Four of these fasten a 2 mm steel bracket to the 0.8 mm stainless web of a rack rail, 160,000 a year in all. Both sheets have 5.7 mm holes, and the bracket's is countersunk at 90° to 7.7 mm, where the fastener must end flush. On the web's side a switch slides past, 1.5 mm from the sheet. Each joint sees about 70 N in shear and at most 260 N of pull, indoors, and is never undone.

With a switch passing 1.5 mm away, the closed end has to be low, and 0.8 mm sheet won't stand heavy riveting blows. A hollow tail solves both: it rolls outward under a light press force into a flange 7 mm across and only 0.5 mm high, which leaves 1 mm free.

The shank is 5.5 mm with a 4.1 mm bore. Its even 0.7 mm wall rolls without splitting, and its section of 10.6 mm² carries 260 N at 25 MPa. The flange covers the 5.7 mm hole by 0.65 mm all round. The head is a 90° cone, 7.7 mm across, that fills the countersink.

C10C wire is ductile enough for the roll. Cold heading and piercing suit 160,000 a year with hardly any waste, and zinc plating is enough indoors.

The part in CadQuery (millimetres):

```python
"""Hollow rivet."""

import cadquery as cq

RAIL_T = 0.8
PLATE_T = 2
EDGE_RADIUS = 0.3
EYELET_D, EYELET_BORE, EYELET_HEAD, EYELET_ROLL = 5.5, 4.1, 7.7, (7, 0.5)  # hollow rivets: flush outside, rolled over inside

tip = -RAIL_T - EYELET_ROLL[1]

result = (
    cq.Workplane("XZ")
    .moveTo(EYELET_HEAD / 2, PLATE_T)
    .lineTo(EYELET_D / 2, PLATE_T - (EYELET_HEAD - EYELET_D) / 2)
    .lineTo(EYELET_D / 2, -RAIL_T)
    .lineTo(EYELET_ROLL[0] / 2, -RAIL_T)
    .lineTo(EYELET_ROLL[0] / 2, tip + EDGE_RADIUS)
    .tangentArcPoint((EYELET_ROLL[0] / 2 - EDGE_RADIUS, tip), relative=False)
    .lineTo(EYELET_BORE / 2 + 2 * EDGE_RADIUS, tip)
    .tangentArcPoint((EYELET_BORE / 2, tip + 2 * EDGE_RADIUS), relative=False)
    .lineTo(EYELET_BORE / 2, PLATE_T - 3 * EDGE_RADIUS)
    .tangentArcPoint((EYELET_BORE / 2 + 3 * EDGE_RADIUS, PLATE_T), relative=False)
    .close()
    .revolve(360, (0, 0, 0), (0, 1, 0))
)
```
